In a rollator's handle, a swinging steel link pulls the brake wire. This part guides the wire over the link. Datum: the link's 5 mm pivot pin.

- The link's arm is hardened steel, 4 mm thick. It reaches from 6 mm behind the pivot to 60 mm ahead, and from 3 mm below to 7 mm above. Below the arm the link goes on down, from 6 mm behind the pivot to about 28 mm ahead. The part must stay fixed to it.
- The wire, 1.2 mm stainless rope, comes up 8 mm behind the pivot and goes down again 63 mm ahead. It must not bend tighter than 36 mm across.
- The link swings 12.4°, lifting the front run.
- Wire pull up to 200 N.
- Housing bosses at the pivot leave 7.6 mm of width.
- The wire must stay in place when slack, and must not wear through in 120,000 handles a year that nobody greases.

The two wire runs are 71 mm apart. I join them with two 20 mm radii and a 31 mm flat, measured at the wire's middle. That is 40 mm across each curve, inside the rope's limit. The swing turns the front foot 12.4° forward. A groove floor that ran straight down from the pivot's height would there bend the pulled wire some 11° over its sharp edge, far tighter than 36 mm across. So the front floor keeps to its 19.4 mm radius right down to the foot, where it lies 0.65 mm further back than a straight one. At full swing the wire leaves this curve about 3 mm below the pivot's height, and the foot reaches 5 mm below. A slide from above can't release that, so a second slide, from the front, forms this end of the groove. At 200 N the wire presses on its groove with 200 / (20 × 1.2) = 8.3 MPa, which PA6 bears, and it is kinder to the strands than hardened steel.

The shoe is moulded straight over the link's arm, which fixes it without screws in a 7 mm width. Its flanges stand 2.5 mm beyond the wire's middle, so a slack wire stays in.

One slide forms the rest of the groove from above. For that the groove narrows from about 2.6 mm at the crown to 1.7 mm at its rear foot, still wider than the wire. The front foot's groove is about 2 mm wide and narrows toward its floor, for the slide from the front. Pockets in both sides leave a 2.5 mm web and a rim of about 3 mm under the groove, so the plastic cools evenly.

The part in CadQuery (millimetres):

```python
"""Wire shoe. x points ahead and y up; the link's pivot pin stands at SWING_AT, not at the origin."""

from math import sqrt
import cadquery as cq

DRAFT = 1
SWING_AT = (-63, 196)
SWING_T = 4
THUMB_Y = -71
WIRE_D = 1.2
WIRE_GROOVE = 2
SHEATH_TOP = (0, 187)
SHOE_R, SHOE_W, SHOE_FLANGE = 20, 7, 2.5  # radius to the middle of the wire

# the head of the swing link, down to below the shoe
SWING_OUTLINE = [(-69, 203, 6), (-3, 203, 6), (-3, 193, 2), (-37, 193, 10), (-46, 160, 0), (-54.6, 174, 0), (-69, 190, 5)]
SHOE_CENTRES = [(THUMB_Y + SHOE_R, SWING_AT[1]), (SHEATH_TOP[0] - SHOE_R, SWING_AT[1])]


def make_swing_link():
    """The link's head, centred on z = 0, with corners (x, y, radius)."""
    link = (
        cq.Workplane("XY", origin=(0, 0, -SWING_T / 2))
        .polyline([(x, y) for x, y, _ in SWING_OUTLINE])
        .close()
        .extrude(SWING_T)
    )
    for x, y, radius in SWING_OUTLINE:
        if radius:
            link = link.edges(cq.selectors.NearestToPointSelector((x, y, 0))).fillet(radius)
    return link


def arch(radius, foot, z=0):
    """The shoe's outline at a radius, down to foot from the pivot's height."""
    (left, y), (right, _) = SHOE_CENTRES
    reach = sqrt(radius**2 - foot**2)
    diagonal = radius * sqrt(0.5)
    return (
        cq.Workplane("XY", origin=(0, 0, z))
        .moveTo(left - reach, y + foot)
        .threePointArc((left - diagonal, y + diagonal), (left, y + radius))
        .lineTo(right, y + radius)
        .threePointArc((right + diagonal, y + diagonal), (right + reach, y + foot))
        .close()
    )


def shoe_groove():
    """The wire's groove, drafted for a slide that enters it from the top and one that enters its front foot from ahead."""
    (left, y), (right, _) = SHOE_CENTRES
    radius = SHOE_R - WIRE_D / 2
    reach = sqrt(radius**2 - 7**2)
    diagonal = radius * sqrt(0.5)
    # straight down at the rear foot; round to the end at the front, where the wire bears when the link swings
    floor = (
        cq.Workplane("XY")
        .moveTo(left - radius, y - 7)
        .lineTo(left - radius, y)
        .threePointArc((left - diagonal, y + diagonal), (left, y + radius))
        .lineTo(right, y + radius)
        .threePointArc((right + diagonal, y + diagonal), (right + reach, y - 7))
        .close()
        .extrude(WIRE_GROOVE, both=True)
    )
    front_slide = cq.Workplane("ZY", origin=(right + SHOE_R + 6, y, 0)).rect(WIRE_GROOVE + 0.2, 14).extrude(10, taper=DRAFT)
    return (
        cq.Workplane("XZ", origin=(0, SWING_AT[1] + SHOE_R + 6, 0))
        .rect(200, WIRE_GROOVE + 0.8)
        .extrude(40, taper=DRAFT)
        .union(front_slide)
        .cut(floor)
    )


pocket = arch(SHOE_R - 3.5, 9, SHOE_W / 2).extrude(1.25 - SHOE_W / 2, taper=DRAFT)
pivot = cq.Workplane("XY").pushPoints([SWING_AT]).circle(5.2 / 2).extrude(SHOE_W, both=True)

result = (
    arch(SHOE_R + SHOE_FLANGE, -5)
    .extrude(SHOE_W / 2, both=True, taper=DRAFT)
    .cut(pocket)
    .cut(pocket.mirror("XY", (0, 0, 0)))
    .cut(shoe_groove())
    .cut(make_swing_link())
    .cut(pivot)
)
```
